An upright screw-driven slide needs a body that hangs on a moving carriage. Datum: middle of the back, outer face of the bottom cap; (across, up) in mm.

- Room between bottom cap and top plate: 10 to 267 up. Both screw on with M4 at ±45.5, 10 and 42.5 in front of the back.
- Carriage behind: M5 threads at ±36, 21 and 119; 5 mm pins at 0, 21 and 119.
- Two 170 mm rails, 15 wide, at ±22: M4 at 45, 105 and 165. A slide 81 wide runs inside; its wings cross the sides 50.5 in front of the back.
- Bearing block inside: M4 threads at ±24, 201 and 229, screwed from behind. Motor plate behind: M4 screws from the front at ±23, 250.
- A belt crosses the back from 262 up, its strands about 13 apart.
- Sensor lead bush 7.7, squeezed into a 7.5 hole, at (35, 224). A 3 mm key must pass at (35.5, 85.5).
- It carries 6 kg, 130 mm in front.
- 200 a year.

The slide needs straight walls, rail seats and end threads, all of which a profile gives. I extrude 6063, saw it to 257 mm, and mill both rail seats with their holes in one clamping.

An 8 mm floor holds the rail threads, and a 1.5 mm rib between the rails lines them up. The 4 mm walls end at 49 mm, 1.5 mm under the slide's wings. Ports in the corners take the end screws.

The carriage's two pins meet one round hole and one slot, so the body stands true without a tight tolerance on the 98 mm between them. The M5 heads sink 2 mm and sit beside the rails.

A notch 26 mm wide and 9 mm deep in the upper end lets the belt through and leaves about 4 mm below it. Countersinks for the bearing block keep the back flat. A 4.5 mm hole gives the key its way.

CAD program (CadQuery, mm):

```python
"""Z housing, lying on its back: x runs across, y up from the outer face of the bottom cap, z forward from the back."""

from itertools import product as every
import cadquery as cq

CLEAR = {3: 3.4, 4: 4.5, 5: 5.5, 6: 6.6, 8: 9}
HEAD_ROOM = {3: 6.5, 4: 7.5, 5: 9.5, 8: 14}
DOWEL_SLIP = 5.02  # an m6 pin is tight in one piece and slides in the other
DOWEL_FLOAT = 2  # the second pin of a pair stands in a slot, so that their pitch is free
MODULE_W = 102
WALL_H = 49
SEAMS = ((14, 0.5), (35, 0.8))  # height and depth of the lines along its sides
HALF = MODULE_W / 2
FLOOR_T, WALL_T, RIB_W, RIB_H, BOSS_X = 8, 4, 29, 1.5, 41.5
PORT_X, PORT_H = 45.5, (10, 42.5)
CAP_T = 10
MOUNT_X, MOUNT_SINK = 36, 2  # screws through the floor
RAIL_X = 22
RAIL_PITCH = 60
EAR_X = 49
MOTOR_Y = 41
BRIDGE_L = 60
HOME_Y = MOTOR_Y + BRIDGE_L / 2  # the face that the slide homes toward, counted from the homing end
SENSOR_WAY = (-35, HOME_Y - 32)
PLUG_WAY = 7.5  # passes the 6 x 3.4 plug of a sensor's lead
ANCHOR_X = 15.5
ANCHOR_Y = 11.5
CLAMP_Y = {"X": 33, "Y": -9}
Y_Z = 432
EAR_SHIFT = {"X": 0, "Y": 38, "Z": 0}  # Y: how far the ears of the carriage behind stand off its middle
Z_LOW = 362
Z_L = 279
Z_TOP_T = 12
Z_RAIL_Y, Z_RAIL_L = 105, 170
THRUST_Y = (192, 238)
THRUST_SCREWS = (48, 28)
Z_MOTOR_Y = 246
Z_PLATE_T = 8
Z_PLATE_SCREW_X = 23


def both(half, middle=0):
    return middle - half, middle + half


def row(count, pitch, middle=0):
    return [middle + (k - (count - 1) / 2) * pitch for k in range(count)]


def places(x, y):
    """A point at every combination of x and y."""
    return list(every(x, y))


def mirrored(points):
    """A whole outline from its right half."""
    return [*points, *[(-x, y) for x, y in reversed(points)]]


Z_MOUNT_Y = both(EAR_X, Y_Z - Z_LOW)
END = Z_L - Z_TOP_T
LENGTH = END - CAP_T

inside = HALF - WALL_T
seams = [point for h, depth in SEAMS for point in ((HALF, h - depth), (HALF - depth, h), (HALF, h + depth))]
outline = mirrored([
    (HALF - 2.5, 0), (HALF, 2.5), *seams, (HALF, WALL_H - 4), (inside, WALL_H),
    (BOSS_X + 1, WALL_H), (BOSS_X, WALL_H - 1), (BOSS_X, PORT_H[1] - 3), (inside, PORT_H[1] - 7),
    (inside, PORT_H[0] + 7), (BOSS_X, PORT_H[0] + 3),
    (BOSS_X, FLOOR_T), (RIB_W / 2, FLOOR_T), (RIB_W / 2, FLOOR_T + RIB_H),
])

low_end = cq.Workplane("XZ", origin=(0, CAP_T, 0))
high_end = cq.Workplane("XZ", origin=(0, END, 0))
ports = places(both(PORT_X), PORT_H)

# The extrusion from the first cap to its end
body = (
    low_end.polyline(outline).close().extrude(-LENGTH)
    # screw ports
    .cut(low_end.pushPoints(ports).circle(1.65).extrude(-LENGTH))
    .cut(low_end.pushPoints(places(both(PORT_X - 2.5), PORT_H)).rect(5, 2.2).extrude(-LENGTH))
    .cut(low_end.pushPoints(ports).circle(4 / 2).extrude(-13))
    .cut(high_end.pushPoints(ports).circle(4 / 2).extrude(13))
)

# the belt passes here
belt_way = (
    cq.Workplane("XY")
    .box(26, 18, FLOOR_T + RIB_H, centered=(True, True, False))
    .edges("|Z").fillet(6)
    .translate((0, END, 0))
)
body = body.cut(belt_way)

# Holes from the inside of the floor
body = (
    body.copyWorkplane(cq.Workplane("XY", origin=(0, 0, FLOOR_T)))
    .pushPoints(places(both(RAIL_X), row(round(Z_RAIL_L / RAIL_PITCH), RAIL_PITCH, Z_RAIL_Y)))
    .hole(4, FLOOR_T)
    .pushPoints(places(both(MOUNT_X), Z_MOUNT_Y))
    .cboreHole(CLEAR[5], HEAD_ROOM[5], MOUNT_SINK, FLOOR_T)
    .pushPoints([(-SENSOR_WAY[0], THRUST_Y[0] + HOME_Y - SENSOR_WAY[1])])  # Z homes upward
    .hole(PLUG_WAY, FLOOR_T)
    .pushPoints(places(both(Z_PLATE_SCREW_X), [Z_MOTOR_Y + Z_PLATE_T / 2]))
    .hole(CLEAR[4], FLOOR_T)
    # a key reaches the belt clamp on the carriage behind
    .pushPoints([(EAR_SHIFT["Y"] - CLAMP_Y["Y"] - ANCHOR_Y, Y_Z - Z_LOW + ANCHOR_X)])
    .hole(CLEAR[4], FLOOR_T)
)

# Holes from the back: thrust screws (ISO 10642) and the first pin
back = cq.Workplane(cq.Plane(origin=(0, 0, 0), xDir=(-1, 0, 0), normal=(0, 0, -1)))
body = (
    body.copyWorkplane(back)
    .pushPoints(places(both(THRUST_SCREWS[0] / 2), both(THRUST_SCREWS[1] / 2, sum(THRUST_Y) / 2)))
    .cskHole(CLEAR[4], 2 * 1.12 * 4, 90, FLOOR_T)
    .pushPoints([(0, Z_MOUNT_Y[0])])
    .cskHole(DOWEL_SLIP, DOWEL_SLIP + 2 * 0.3, 90, FLOOR_T + RIB_H)
)

# A slot that points at the hole of the other pin
dowel_slot = (
    cq.Workplane("XY")
    .pushPoints([(0, Z_MOUNT_Y[1])])
    .slot2D(DOWEL_FLOAT + DOWEL_SLIP, DOWEL_SLIP, 90)
    .extrude(FLOOR_T + RIB_H)
)
body = body.cut(dowel_slot)

result = body
```
